The foot of a tripod leg must stand without slipping or marking the floor, at any of three leg angles.

Datum: the leg's end face, square to its axis, with distances towards the floor.
- A steel stud carries the part: a 13 mm round neck from 0 to 2.5 mm, then a hexagon head, 18 mm across flats, to 4.7 mm. The user screws the stud in and out by turning this part.
- Leg angles are 22°, 52° and 81° from the vertical.
- A 35 mm grip on the leg keeps its full diameter up to 9.2 mm above the datum. It must clear the floor at 81°.
- With the legs folded, neighbouring feet are 45.9 mm apart between axes.
- Load 88 N, a third of 156 N on the platform, 100 N of ballast on the hook and the tripod's own 9.5 N, plus the pull of mud.
- Rock, wet floors, sun and frost.
- Three per tripod, 6,000 a year.

One shape has to serve three attitudes, so I use a blunt cone with a rounded rim.

The cone falls from the rim to a 3 mm tip at 14 mm, and its side slopes 26.6°. At 22° the leg stands on the tip, with the side only 4.6° off the floor. At 52° and 81° it rolls onto the rim's 3 mm radius.

The 33 mm diameter comes from the flat setting. There it holds the 35 mm grip about 1.2 mm off the floor. Folded feet still have 12.9 mm between them.

EPDM grips, does not mark, and stands weather. It is compression moulded round the stud and vulcanised to its primed head. The hexagon passes on the twist of the hand, and the rubber behind it, 148 mm² round the neck, resists the pull of mud. Beside the head's corners there is 6 mm of rubber, between them and the sloping side 4.3 mm, and under the head's centre 9.3 mm.

CAD program (CadQuery, mm):

```python
"""Foot."""

import math

import cadquery as cq

FOOT_D, FOOT_RIM, FOOT_L, FOOT_TIP_D, FOOT_R = 33, 6.5, 14, 3, 3
SPIGOT_D, SPIGOT_NECK, SPIGOT_AF, SPIGOT_HEAD = 13, 2.5, 18, 2.2  # the head is primed, and the rubber is vulcanised to it

head = (
    cq.Workplane("XY", origin=(0, 0, SPIGOT_NECK))
    .polygon(6, SPIGOT_AF / math.cos(math.pi / 6))
    .extrude(SPIGOT_HEAD)
)
stud = cq.Workplane("XY").circle(SPIGOT_D / 2).extrude(SPIGOT_NECK).union(head)

foot = (
    cq.Workplane("XZ")
    .polyline([(0, 0), (FOOT_D / 2, 0), (FOOT_D / 2, FOOT_RIM), (FOOT_TIP_D / 2, FOOT_L), (0, FOOT_L)])
    .close()
    .revolve(360, (0, 0, 0), (0, 1, 0))
    .edges("%CIRCLE")
    .edges(cq.selectors.RadiusNthSelector(-1))
    .fillet(FOOT_R)
    .cut(stud)
)

result = foot
```
